The folding arms of an outdoor drone carry four leads through a hollow hinge. Water must not follow them. Design the seal that closes the passage at each end of the hinge.

- It sits in a smooth nylon bush of 9 mm bore; 8 mm of length is free.
- Leads, as diameter at (y, z) from the bush's axis: 2.2 at (1.7, 1.4); 2.2 at (-1.7, 1.4); 1.8 at (-1.5, -1.8); 1.4 at (1.6, -1.8) mm.
- The leads slide up to 19 mm through it whenever an arm is folded. They may be greased.
- It must stay put while they slide, and go in by hand.
- Rain and spray, -20 to 50 °C.
- 800 a year.

Rubber is the plain choice, since the seal must close on the bush and on four leads at once. EPDM stands weather and frost, provided the grease is a silicone one.

The body is 9.8 mm across and 6 mm long. In a 9 mm bore it is squeezed by 0.4 mm all round. That presses it against the bush, and also presses the rubber onto the leads. The holes can therefore be moulded at the leads' own diameters.

The squeeze alone does not keep the plug in place, for it touches the leads on as much surface as the bush: π × 7.6 × 6 = 143 mm² against π × 9 × 5 = 141 mm². Grease makes the difference. The leads must be greased, and the bush and the plug's outside kept free of grease; then the leads slide and the plug stays. To go in by hand, the plug is wetted outside with isopropyl alcohol, which dries off.

At least 1.2 mm of rubber stands between neighbouring holes, so the pins of the mould do not leave thin webs that tear. Both ends taper by 0.8 mm in radius over 1 mm, to start the plug in its bush from either side.

With 800 a year of one shape, a small press mould pays. It parts at the middle of the length, and pins in its lower half form the holes.

The model, in CadQuery:

```python
"""Cable seal. As it is moulded. The leads are greased, and slide in it as the arm folds."""

import cadquery as cq

CABLE_SEAL_D = 9.8
CABLE_SEAL_L = 6
HARNESS = [(2.2, 1.7, 1.4), (2.2, -1.7, 1.4), (1.8, -1.5, -1.8), (1.4, 1.6, -1.8)]  # diameter, y and z of the power pair, the control lead and the coax


def cable_seal_body():
    r = CABLE_SEAL_D / 2
    return (
        cq.Workplane("XY")
        .polyline([(0, 0), (0, r - 0.8), (1, r), (CABLE_SEAL_L - 1, r), (CABLE_SEAL_L, r - 0.8), (CABLE_SEAL_L, 0)])
        .close()
        .revolve(360, (0, 0, 0), (1, 0, 0))
    )


seal = cable_seal_body()
for d, y, z in HARNESS:
    seal = seal.cut(cq.Workplane("YZ").center(y, z).circle(d / 2).extrude(CABLE_SEAL_L))

result = seal
```
